Finger lever for an air valve on a laboratory grip. It hangs from a pin and swings 30° to either side: back is off, forward is on. Datum: the pin's axis.

- Pin: 1.5 mm, hardened, across a 3 mm wide slot.
- Above: a valve stem with a flat steel sole, pierced by a 1.2 mm central hole. The sole rests 2.56 above the pin when off and must be held at least 0.6 higher when on. It pushes down with 4 N at first, and up to 30 N.
- On must hold by itself. Before that point the lever should fall back to off.
- Stops: the slot's roof, level with the pin, from 2.9 to 5 mm out at front and back.
- Below, the lever leaves through a 7.6 mm hole.
- Handle: takes a soft cap of 2.1 mm bore and 18.4 length. A thumb may press its end with 30 N.
- 400 a year.

A small lobe must push a steel sole thousands of times, so the material is 420 stainless, hardened. The handle is turned and the head milled to 2.8 mm thick, for a 3 mm slot.

The lobe has a 0.4 mm radius, 2.95 mm from the pin. Off, it leans 43° before upright; on, 17° past it. That lifts the sole 0.66 mm. Past centre, the stem's push holds the lever on; before centre, it returns it to off. At the top the sole's hole leaves 1.6 mm of contact, and 30 N gives about 1,300 MPa. Soft steel would dent.

Two heels, 3.5 mm in radius, have flat tops sloped at 30°, so each lands flat on the slot's roof at its end of the swing. They also clear the 7.6 mm hole.

The handle is 2.2 mm thick, which grips the cap, and ends 26 mm from the pin.

The model, in FreeCAD:

```python
"""Toggle."""

from math import acos, atan2, cos, radians, sin, sqrt

import FreeCAD as App
import Part
from FreeCAD import Vector

TOGGLE_LEAN = 30
TOGGLE_D = 2.2
TOGGLE_T = 2.8
TOGGLE_L = 26
TOGGLE_HUB_R, TOGGLE_PIN_D = 1.55, 1.5
HEEL_R, HEEL_LOW, HEEL_ROOT_R = 3.5, 2.9, 1.1  # at each end of the throw a heel lands flat on the roof of the sleeve's slot
LOBE_AT, LOBE_R, PAST_CENTRE = 2.95, 0.4, 17  # the lobe bears along its width on the stem's flat sole, and rests past centre with the air on
RUN = 0.05


def tangents(a, ra, b, rb):
    """The corners of the strip that joins two circles tangentially."""
    way, lean = atan2(b.z - a.z, b.y - a.y), acos((ra - rb) / (b - a).Length)
    return [c + Vector(0, r * cos(way + s * lean), r * sin(way + s * lean)) for c, r, s in ((a, ra, 1), (a, ra, -1), (b, rb, -1), (b, rb, 1))]


def line(a, b):
    return Part.LineSegment(a, b).toShape()


def arc(a, b, centre):
    """The shorter arc from a to b about a centre."""
    middle = (a + b) * 0.5 - centre
    return Part.Arc(a, centre + middle * ((a - centre).Length / middle.Length), b).toShape()


def flip(p):
    return Vector(p.x, -p.y, p.z)


def toggle_head():
    """About the pin, with the handle toward -z: two heels whose flat tops lie level at the ends of the throw, hub and lobe."""
    pin = Vector(0, 0, 0)
    lean, slope = radians(PAST_CENTRE - TOGGLE_LEAN), radians(TOGGLE_LEAN)
    lobe = Vector(0, LOBE_AT * sin(lean), LOBE_AT * cos(lean))
    hub_left, hub_right, lobe_right, lobe_left = tangents(pin, TOGGLE_HUB_R, lobe, LOBE_R)

    # heel on the +y side, with the fillet at its root
    along, up = Vector(0, cos(slope), -sin(slope)), Vector(0, sin(slope), cos(slope))
    low = Vector(0, sqrt(HEEL_R**2 - HEEL_LOW**2), -HEEL_LOW)
    tip = along * HEEL_R
    root = along * sqrt((TOGGLE_HUB_R + HEEL_ROOT_R)**2 - HEEL_ROOT_R**2)
    root_centre = root + up * HEEL_ROOT_R
    hub_root = root_centre * (TOGGLE_HUB_R / (TOGGLE_HUB_R + HEEL_ROOT_R))

    return Part.Face(Part.Wire([
        arc(low, tip, pin),
        line(tip, root),
        arc(root, hub_root, root_centre),
        arc(hub_root, hub_right, pin),
        line(hub_right, lobe_right),
        arc(lobe_right, lobe_left, lobe),
        line(lobe_left, hub_left),
        arc(hub_left, flip(hub_root), pin),
        arc(flip(hub_root), flip(root), flip(root_centre)),
        line(flip(root), flip(tip)),
        arc(flip(tip), flip(low), pin),
        line(flip(low), low),
    ]))


head = toggle_head().translated(Vector(-TOGGLE_T / 2, 0, 0)).extrude(Vector(TOGGLE_T, 0, 0))

handle = Part.makeCylinder(TOGGLE_D / 2, TOGGLE_L, Vector(0, 0, -TOGGLE_L))
handle = handle.makeChamfer(0.3, [e for e in handle.Edges if e.CenterOfMass.z < -TOGGLE_L + 0.01])

pin_hole = Part.makeCylinder((TOGGLE_PIN_D + RUN) / 2, 2 * TOGGLE_T, Vector(-TOGGLE_T, 0, 0), Vector(1, 0, 0))

toggle = head.fuse(handle).removeSplitter().cut(pin_hole)

result = toggle
Part.show(result)
```
